The base of a wafer prober is a shallow box, and this wall closes it at the front and at the rear. One part should serve both. The datum is the middle of its lower edge, seen from the front, left positive.

It stands against the base plate, 553 mm wide and 20 thick, which has M5 threads at 10 mm height, at 0 and ±190. Side walls lie against its ends, with screw holes at 40 and 86 mm height. Ledges rest on top at 146 mm.

In front, an 8 mm shaft at 72 mm height travels sideways by ±100. Another, at -236, rises from 57 to 88.75 mm. A valve or a jack, M10 x 0.75, screws in at (-170, 40), and an M4 earth screw at (-215, 30).

Jolts put about 75 N along the wall. Build for 80 a year.

It is a flat plate with openings, so it is laser-cut from 12 mm 6061-T6, tapped in a jig and anodised. The 75 N acts in the plate's own plane and hardly stresses it. The thickness is there for the threads: the M5 holes in the end edges, 18 mm deep, keep 3.5 mm of metal on each side.

The plate is 553 x 146 mm, so it fits between the side walls and meets the ledges.

Both slots are 12 mm wide, 2 mm clear of each side of an 8 mm shaft. The long one is 214 mm overall and the upright one 45.75 mm, which leaves 3 mm beyond the shafts at each end of travel. At the rear the same slots are spare.

Three 5.5 mm holes along the bottom take the base's screws. The valve, jack and earth screw go into threads in the plate, so nothing has to be held from inside. Anodising insulates, so the M4 thread and a 12 mm round seat about it on the rear face are masked and stay bare; without that the earth may not reach the metal.

The model, in CadQuery:

```python
"""End wall. The sketch reads (y, z) from the middle of the lower edge: y to the left as seen from the front, z up. The thickness runs from the front face, at 0, to the rear. In front the knobs' shafts travel in the slots."""

import cadquery as cq

BOTH = (-1, 1)
CLEAR = {2.5: 2.9, 3: 3.4, 4: 4.5, 5: 5.5, 6: 6.6, 8: 9, 10: 11}  # clearance holes
JACK_THREAD = (10, 0.75)
EARTH_PROBER = (-215, 30)
BOX_W, BOX_T, BOX_H, BASE_T = 577, 12, 146, 20
BASE_W = BOX_W - 2 * BOX_T
BASE_SCREW_Y = (-190, 0, 190)
CORNER_SCREW_Z = (40, 86)
PANEL_HOLE = (-170, 40)
WAY = 15
RISER_H = 13
TABLE_T = 15
WAY_SEAT = 3
SLIDE_GAP = RISER_H + WAY - WAY_SEAT
SCREW_Z = 12
LAYER = SLIDE_GAP + TABLE_T
STAGE_Y_LOW, STAGE_Y_HIGH = -100, 100  # travel
JACK_Y = 250
FAST_LIFT = 31.75
WORM_Z = 57
WORM_DY = 14

wall = (
    cq.Workplane("XY")
    .box(BASE_W, BOX_H, BOX_T, centered=(True, False, False))
    .faces(">Z")
    .workplane(origin=(0, 0, BOX_T))
    .pushPoints([(0, BASE_T + LAYER + SCREW_Z)])
    .slot2D(STAGE_Y_HIGH - STAGE_Y_LOW + 2 + 12, 12)
    .cutBlind(-BOX_T)
    .pushPoints([(WORM_DY - JACK_Y, WORM_Z + FAST_LIFT / 2)])
    .slot2D(FAST_LIFT + 2 + 12, 12, 90)
    .cutBlind(-BOX_T)
    .pushPoints([(y, BASE_T / 2) for y in BASE_SCREW_Y])
    .hole(CLEAR[5])
    .pushPoints([PANEL_HOLE])
    .hole(JACK_THREAD[0])
    .pushPoints([EARTH_PROBER])
    .hole(4)
)
for s in BOTH:
    end = cq.Plane(origin=(s * BASE_W / 2, 0, BOX_T / 2), xDir=(0, 1, 0), normal=(s, 0, 0))
    wall = wall.cut(
        cq.Workplane(end)
        .pushPoints([(z, 0) for z in CORNER_SCREW_Z])
        .circle(5 / 2)
        .extrude(-18)
    )

result = wall
```
